The control cabinet of a welding manipulator is wired on the bench, so its devices need a carrier that goes in as one unit. Sixty a year.

Datum: the cabinet's centre, seen from the front, in mm. The carrier passes through an opening 336 wide and 556 high, and rests on four bosses, 12 high from the inside of the cabinet's back, with M6 threads, at x ±150, y −165 and 255.

It carries about 10 kg, all held by M5 × 8 or M5 × 10 screws from the front:
- top-hat rails: x −152 and 62 at y 190 and at y 45; x ±152 at y −115; x 90 and 154 at y −25
- inverter: x 118, y 48 and 212
- earth lug: x −80, y −168

The devices' earth runs through the carrier, so its surface must conduct and not rust.

Everything is screwed on from the front, and the back can't be reached once the unit is in. The holes are therefore tapped in the plate itself. At 5 mm, an M5 screw has six turns of thread, and the longest screw ends well short of the cabinet's back, 12 mm behind.

S235 sheet is laser cut to 330 × 450 mm. That leaves 3 mm a side in the 336 mm opening and covers every fixing point from y −180 to 270. The corners are rounded to 5 mm, for the fitter's hands. Four 6.6 mm holes meet the bosses.

Paint would insulate the earth lug, so the plate is zinc plated, which conducts and keeps off rust. A flat plate needs no folds; 10 kg on four screws is a light load for it.

CAD program (CadQuery, mm):

```python
"""Mounting plate."""

import cadquery as cq

CLEAR = {4: 4.5, 5: 5.5, 6: 6.6, 8: 9, 10: 11, 12: 13.5, 16: 17.5}


def grid(xs, ys):
    return [(x, y) for x in xs for y in ys]


def pair(half, middle=0):
    return middle - half, middle + half


PANEL_SCREWS = grid(pair(150), (-165, 255))
PANEL = (330, 450, 5)
PANEL_Y = 45
PANEL_EARTH = (-80, -168)
DIN_RAILS = [(-45, 190, 230), (-45, 45, 230), (0, -115, 320), (122, -25, 80)]  # x, y and length
DIN_END = 8
INVERTER_AT = (118, 130)
INVERTER_SCREWS = grid([0], pair(82))


def shifted(points, dx=0, dy=0):
    return [(x + dx, y + dy) for x, y in points]


MOUNTING_PLATE_HOLES = [
    *[(u, y) for x, y, length in DIN_RAILS for u in pair(length / 2 - DIN_END, x)],
    *shifted(INVERTER_SCREWS, *INVERTER_AT),
    PANEL_EARTH,
]


def make_mounting_plate():
    return (
        cq.Workplane("XY")
        .box(*PANEL, centered=(True, True, False))
        .translate((0, PANEL_Y, 0))
        .edges("|Z")
        .fillet(5)
        .faces(">Z")
        .workplane(origin=(0, 0, 0))
        .pushPoints(PANEL_SCREWS)
        .hole(CLEAR[6])
        .faces(">Z")
        .workplane(origin=(0, 0, 0))
        .pushPoints(MOUNTING_PLATE_HOLES)
        .hole(5)
    )


result = make_mounting_plate()
```
